Two of these join the rear casters of a wheeled robot base to its cross tube, and carry the deck with its battery case. Measured from the cross tube's rear face, which is 70 mm high with corners rounded to 6 mm, the welded caster pad (108 × 134 mm) is centred 358 mm back with its top 50 mm below the deck, whose underside is level with the cross tube's top, and the deck's M6 screws come down on the rail's centre line at 65, 375 and 417 mm, with no access from below. On an uneven floor one caster may push up with 800 N, up to 30 mm behind its centre; nothing may reach beyond 450 mm, where a foot works the brake, and 60 are needed a year for dusty indoor rooms.

The 50 mm between pad and deck sets the height, so I take standard 50 × 40 × 3 mm tube in S235 and stand it upright. It is sawn square to 434 mm, which carries the whole pad and ends short of the foot's room.

The worst bending is at the weld to the cross tube: 800 N × 388 mm / 6,600 mm³ = 47 N/mm², about a fifth of the steel's yield. The tube welds to cross tube and pad without brackets. Its top wall meets the cross tube's rounded corner, where the gap grows from 0.8 mm at the wall's inside to 6 mm at its outside; the weld must fill this groove to the wall's full 3 mm.

A 3 mm wall is too thin for an M6 thread, and nobody can hold a nut inside. Three 9 mm holes in the top wall therefore take blind rivet nuts. They lie on the centre line, so one drilling jig and one piece serve both sides.

CAD program (CadQuery, mm):

```python
"""Rear rail, z up from its mid-height. y = 0 is its rear end; the cross tube's rear face lies at y = -434."""

import cadquery as cq

TUBE_W = 90
CROSS_FRONT = 132
CROSS_BACK = CROSS_FRONT + TUBE_W
RIVET_NUT_D = 9
RAIL_W, RAIL_H, RAIL_WALL, RAIL_R = 50, 40, 3, 5
REAR_END = 656
CASE_Y = 417
DECK_SCREWS = (-130, 180, 222)


def rounded_bar(w, h, r, length):
    return cq.Workplane("XZ").rect(w, h).extrude(length).edges("|Y").fillet(r)


def box_section(w, h, wall, r, length):
    return rounded_bar(w, h, r, length).cut(rounded_bar(w - 2 * wall, h - 2 * wall, r - wall, length))


rivet_nuts = (
    cq.Workplane("XY", origin=(0, CASE_Y - REAR_END, RAIL_W / 2))
    .pushPoints([(0, y) for y in DECK_SCREWS])
    .circle(RIVET_NUT_D / 2)
    .extrude(-RAIL_WALL)
)

result = box_section(RAIL_H, RAIL_W, RAIL_WALL, RAIL_R, REAR_END - CROSS_BACK).cut(rivet_nuts)
```
